A ball screw turns at up to 3,000 rpm inside a hollow steel push rod, and its far end needs steadying. Your part rides on the screw's tip and slides in the rod.

Take the screw's shoulder as datum. From there a steel journal of 8 mm diameter runs 7 mm to a circlip; the shoulder itself is 12 mm in diameter. The circlip is 0.8 mm thick, in a groove 0.9 mm wide that begins at those 7 mm. The rod's honed bore is 17 mm and moves 204 mm lengthwise over the part. Between journal and bore the tip may shift no more than 0.2 mm in all.

Air and grease must pass from one side to the other. Side load is only the screw's own unbalance. Expect grease and 0 to 40 °C. 500 a year are needed.

The part rubs on steel inside and out, at up to π x 8 x 50 = 1.26 m/s on the journal. Acetal slides well there with grease and spares the honed bore. At 500 a year I turn it from rod, with no mould to pay for.

The outside is 16.9 mm, which leaves 0.1 mm in the rod. The hole is 8.05 mm, which leaves 0.05 mm on the journal. Together that is 0.15 mm of play, inside the limit. The length is 7 mm, the full space up to the circlip. The only end play is the 0.9 - 0.8 = 0.1 mm that the circlip can shift in its groove, so I turn the length to 7 mm +0/-0.1: a longer bush could jam between shoulder and circlip.

Two flats, 15.5 mm apart, open a passage on each side, 0.75 mm deep in the middle, for air and grease. Small chamfers lead the bush into the bore.

CAD program (OpenSCAD, mm):

```openscad
// Tip bush.

$fn = 96;

EDGE = 0.5;  // chamfer of edges and lead-ins
TIP_BUSH_L = 7;
TIP_BUSH_D = 16.9;
TIP_BUSH_ID = 8.05;
TIP_BUSH_FLATS = 15.5;
ROD_ID = 17;
eps = 0.01;

module chamfered_cylinder(d, h, c) {
    rotate_extrude()
        polygon([
            [0, 0],
            [d / 2 - c, 0],
            [d / 2, c],
            [d / 2, h - c],
            [d / 2 - c, h],
            [0, h]
        ]);
}

module bush() {
    intersection() {
        difference() {
            chamfered_cylinder(TIP_BUSH_D, TIP_BUSH_L, EDGE);
            translate([0, 0, -eps])
                cylinder(d = TIP_BUSH_ID, h = TIP_BUSH_L + 2 * eps);
        }
        // two flats pass air and grease
        translate([-TIP_BUSH_FLATS / 2, -ROD_ID / 2, -eps])
            cube([TIP_BUSH_FLATS, ROD_ID, TIP_BUSH_L + 2 * eps]);
    }
}

bush();
```
